Five hundred times a year, a plate is needed to close the motor end of a sliding table and hold the motor in line with its ball screw. From the screw axis, the 150 mm wide base offers M8 threads at 0 and ±60, 37 below, and 3 mm dowels standing 4 proud at ±71.25, 48.25 below, while the machine bed lies 52 below and the top may rise 58. It takes a NEMA 34 (73 mm pilot about 2 high, M6 on 69.6 square) or a NEMA 23 (flange to 57.3 square, M4 on 47.14 square, shaft 21 long), whose 40 mm coupling must grip 10 of the shaft and 10 of the screw, which ends 28.5 from the plate's inner face; a runaway carriage strikes it with 5,100 N, 26.5 above the axis.

The strike is the heaviest load. Just above the M8 screws, where motor holes, recess and counterbores leave 90 mm at full thickness, it bends the 15 mm plate with 5,100 × 61.5 = 314 N m; 6061-T6 bears the 93 MPa.

A recess 73.05 across and 4 deep centres the NEMA 34. The NEMA 23's shaft is short: on the outer face its coupling would grip 8.75 mm of each end. Notches 57.5 square let the flange sink to the recess floor, which gives 10.75. They don't centre it, so the 50 mm bore can take a centring ring.

The middle M8 head lies under the NEMA 34's pilot and is sunk 11 instead of 8.5. The lower edge stays 0.5 above the bed, so the table stands on its base alone.

It is milled from 20 mm plate. Bore, dowel hole and dowel slot are cut in one set-up, and the slot lets the second dowel fix only the angle.

The model, in CadQuery:

```python
"""Motor plate."""

import math
import cadquery as cq

CLEARANCE = {3: 3.4, 5: 5.5, 6: 6.6, 8: 9.0}
COUNTERBORE = {3: 6.0, 5: 9.0, 6: 11.0, 8: 14.0}
DRILL_ANGLE = 140
EDGE = 0.5  # chamfer on outer edges, and lead-in of seats
MOUTH = 0.3  # chamfer on the mouths of holes
DOWEL_DRILL, DOWEL_SLIP = {3: 2.8, 6: 5.8}, {3: 3.02, 6: 6.03}
REAM_ROOM = 0.5
BASE_W = 150
BASE_H = 30
CELL = 30
CORE_Z = BASE_H / 2
END_SCREW_X = (-2 * CELL, 0, 2 * CELL)
PLATE_DOWEL, DOWEL_X, DOWEL_Z = 3, 71.25, 3.75  # they put the end plates' bores on the screw axis
AXIS_Z = 52
PLATE_T, PLATE_R = 15, 1.5
MOTOR_PLATE_H = 95
PLATE_LIFT = 0.5  # the table stands on its base alone
END_SCREW_SINK, MIDDLE_SCREW_SINK = 8.5, 11  # the motor plate's middle head lies under the motor's pilot
PLATE_DOWEL_DEPTH, DOWEL_SLOT_L = 5, 4  # a reamed hole locates each plate, and a slot of the same width clocks it
MOTOR_BORE = 50  # H7; a NEMA 23 is lined up on its coupling or by a ring 50 x 38.1 in it, a NEMA 24 by a collared ring
RECESS_D, RECESS_DEPTH = 73.05, 4  # NEMA 34 pilot
NEMA34_HOLES = 69.6  # NEMA 34, M6; an 80 mm servo needs an adapter, as its holes would break into these
NEMA23_HOLES = 47.14  # NEMA 23 and 24, M4
NEMA23_ROOM, NEMA23_ROOM_R = 57.5, 2.5  # four notches clear the corners of a NEMA 23 flange, 56.4 to 57.3 square
SIDES = (-1, 1)
PLATE_SCREWS = [(x, CORE_Z - AXIS_Z) for x in END_SCREW_X]
PLATE_DOWELS = [(side * DOWEL_X, DOWEL_Z - AXIS_Z) for side in SIDES]
MOTOR_PLATE_SINKS = (END_SCREW_SINK, MIDDLE_SCREW_SINK, END_SCREW_SINK)


def point_length(d):
    return d / 2 / math.tan(math.radians(DRILL_ANGLE / 2))


def turned(*points):
    """A solid of revolution about z from its (radius, z) outline."""
    return cq.Workplane("XZ").polyline(points).close().revolve(360, (0, 0, 0), (0, 1, 0))


def blind_hole(d, depth, drill, drill_depth):
    """The room of a tapped or reamed hole under z = 0, with its chamfer and the drill's point."""
    return turned((0, 0), (d / 2 + MOUTH, 0), (d / 2, -MOUTH), (d / 2, -depth), (drill / 2, -depth),
                  (drill / 2, -drill_depth), (0, -drill_depth - point_length(drill)))


def dowel_hole(size, fit, depth):
    return blind_hole(fit[size], depth, DOWEL_DRILL[size], depth + REAM_ROOM)


def screw_hole(size, sink, through):
    """The room of a counterbored hole for a socket screw, under z = 0."""
    bore, hole = COUNTERBORE[size] / 2, CLEARANCE[size] / 2
    return turned((0, 0), (bore + MOUTH, 0), (bore, -MOUTH), (bore, -sink), (hole, -sink), (hole, -through), (0, -through))


def end_plate(height):
    """The blank of either end plate: inner face on z = 0, with the hole and the slot for the dowels."""
    plate = (
        cq.Workplane("XY")
        .center(0, (height + PLATE_LIFT) / 2 - AXIS_Z)
        .rect(BASE_W, height - PLATE_LIFT)
        .extrude(PLATE_T)
        .edges("|Z")
        .fillet(PLATE_R)
        .faces("|Z")
        .edges()
        .chamfer(EDGE)
    )
    slot = (
        cq.Workplane("XY")
        .pushPoints([PLATE_DOWELS[1]])
        .slot2D(DOWEL_SLOT_L, DOWEL_SLIP[PLATE_DOWEL])
        .extrude(PLATE_DOWEL_DEPTH)
    )
    plate = plate.cut(slot)
    plate = plate.newObject(plate.faces("<Z").val().innerWires()).edges().chamfer(MOUTH)
    dowel = dowel_hole(PLATE_DOWEL, DOWEL_SLIP, PLATE_DOWEL_DEPTH).rotate((0, 0, 0), (1, 0, 0), 180)
    return plate.cut(dowel.translate((*PLATE_DOWELS[0], 0)))


floor = PLATE_T - RECESS_DEPTH
notches = (
    cq.Workplane("XY", origin=(0, 0, floor))
    .rect(NEMA23_ROOM, NEMA23_ROOM)
    .extrude(RECESS_DEPTH)
    .edges("|Z")
    .fillet(NEMA23_ROOM_R)
)
recess = cq.Workplane("XY", origin=(0, 0, floor)).circle(RECESS_D / 2).extrude(RECESS_DEPTH).union(notches)

plate = end_plate(MOTOR_PLATE_H).cut(recess)
plate = plate.newObject(plate.faces(">Z").val().innerWires()).edges().chamfer(EDGE)
plate = plate.cut(cq.Workplane("XY").circle(MOTOR_BORE / 2).extrude(PLATE_T))
plate = (
    plate.edges("%CIRCLE")
    .filter(lambda e: math.isclose(e.radius(), MOTOR_BORE / 2))
    .chamfer(EDGE)
)
for size, square, top in ((6, NEMA34_HOLES, PLATE_T), (4, NEMA23_HOLES, floor)):
    plate = (
        plate.faces(">Z")
        .workplane(offset=top - PLATE_T, origin=(0, 0, 0))
        .rarray(square, square, 2, 2)
        .cskHole(size, size + 2 * MOUTH, 90)
    )
for hole, sink in zip(PLATE_SCREWS, MOTOR_PLATE_SINKS):
    plate = plate.cut(screw_hole(8, sink, PLATE_T).translate((*hole, PLATE_T)))

result = plate
```
